One ball bearing fixes a gear shaft lengthwise, and this part must keep that bearing in its cover without any play.

Datum: the shaft's axis and the bearing's inner face. The bearing is a 6002, 32 mm outside. Its outer ring stands 0.2 mm proud of the cover's floor. Around it the cover has a recess 52 mm across and 4.2 mm deep, with three M4 threads on a 41 mm circle. A gear hub, 26 mm across, turns with the shaft. From 1.5 mm before the bearing it tapers to 20.5 mm, and its end rests against the inner ring. Its teeth start 16 mm from the bearing's face.

The gears push the shaft with up to 240 N either way. The space is greased and closed. 600 a year.

The ring has to press on the outer race alone and let the hub turn through it. A bore of 28 mm leaves 1 mm all round the 26 mm hub and still covers the outermost 2 mm of the bearing.

As the bearing stands 0.2 mm proud, the plate meets it before it meets the cover, and the screws clamp the race without play. I use 3 mm plate. It fits inside the 4.2 mm recess, and the 4 mm screw heads end 7 mm from the bearing, well short of the teeth.

The outside is 51.5 mm, for a loose fit in the recess. The three holes are 4.5 mm, since the ring needn't centre anything. Each screw sees only 240 / 3 = 80 N from the gears.

It is flat, so it is laser cut from 304 and tumbled to take off the burr that would otherwise sit against the bearing.

The part in CadQuery (millimetres):

```python
"""Bearing retainer."""

import cadquery as cq

CLEAR = {3: 3.4, 4: 4.5, 5: 5.5, 6: 6.6}
RETAINER_D = 51.5
RETAINER_BORE = 28
RETAINER_T = 3
RETAINER_PCD = 41

result = (
    cq.Workplane("XY")
    .circle(RETAINER_D / 2)
    .circle(RETAINER_BORE / 2)
    .polarArray(RETAINER_PCD / 2, 0, 360, 3)
    .circle(CLEAR[4] / 2)
    .extrude(RETAINER_T)
)
```
